- Two of these hold a 5 mm steel work table level above an 8 mm bed plate; a third support stands elsewhere.
- From bed to table's underside: 253 mm.
- Bed: 6.6 mm hole, screw head below. Table: countersunk for an M6 screw, flush on top.
- Round one post slides a block with a slot 21 mm wide. Its adjustable spring plunger presses on the post with up to 14 N, 166 to 181 mm above the bed.
- The table and its mechanisms weigh about 150 N in all; a knife below pushes it up with up to 50 N.
- Damp, above a food area.
- Needed: 300 a year.

Strength isn't the question here: 150 N on one post of 20 mm is 0.5 MPa. What counts is that the table stays level and the plunger has a firm, smooth face. A diameter of 20 mm leaves 0.5 mm on each side in the slot, and gives each end a broad seat. With both ends clamped, 14 N at 166 mm bends the post by about 0.002 mm.

I take 6061 bar at its finished diameter, so only the ends are worked. They are faced to 253 mm, as a difference in length between the posts would tilt the table. Each end is tapped M6, 18 mm deep, so 20 mm screws don't reach the bottom through either plate. Half-millimetre chamfers keep burrs off the seats.

The part in CadQuery (millimetres):

```python
"""Table post."""

import cadquery as cq

BED_Z = 650
TABLE_Z, TABLE_T = 908, 5
UNDER_TABLE = TABLE_Z - TABLE_T


def blind(d, depth):
    """Tapped hole down from the origin, with the core drill's run-out and point below it."""
    core = d - {3: 0.5, 4: 0.7, 5: 0.8, 6: 1, 8: 1.25, 10: 1.5, 12: 1.75}[d]
    deep = depth + 3 * (d - core)
    return (
        cq.Workplane("XZ")
        .polyline([
            (0, 0),
            (d / 2, 0),
            (d / 2, -depth),
            (core / 2, -depth),
            (core / 2, -deep),
            (0, -deep - 0.3 * core),
        ])
        .close()
        .revolve(360, (0, 0, 0), (0, 1, 0))
    )


d = 20
high = UNDER_TABLE - BED_Z
thread = 6

hole = blind(thread, 18)

result = (
    cq.Workplane("XY")
    .circle(d / 2)
    .extrude(high)
    .faces("<Z or >Z")
    .edges()
    .chamfer(0.5)
    .cut(hole.mirror("XY"))
    .cut(hole.translate((0, 0, high)))
)
```
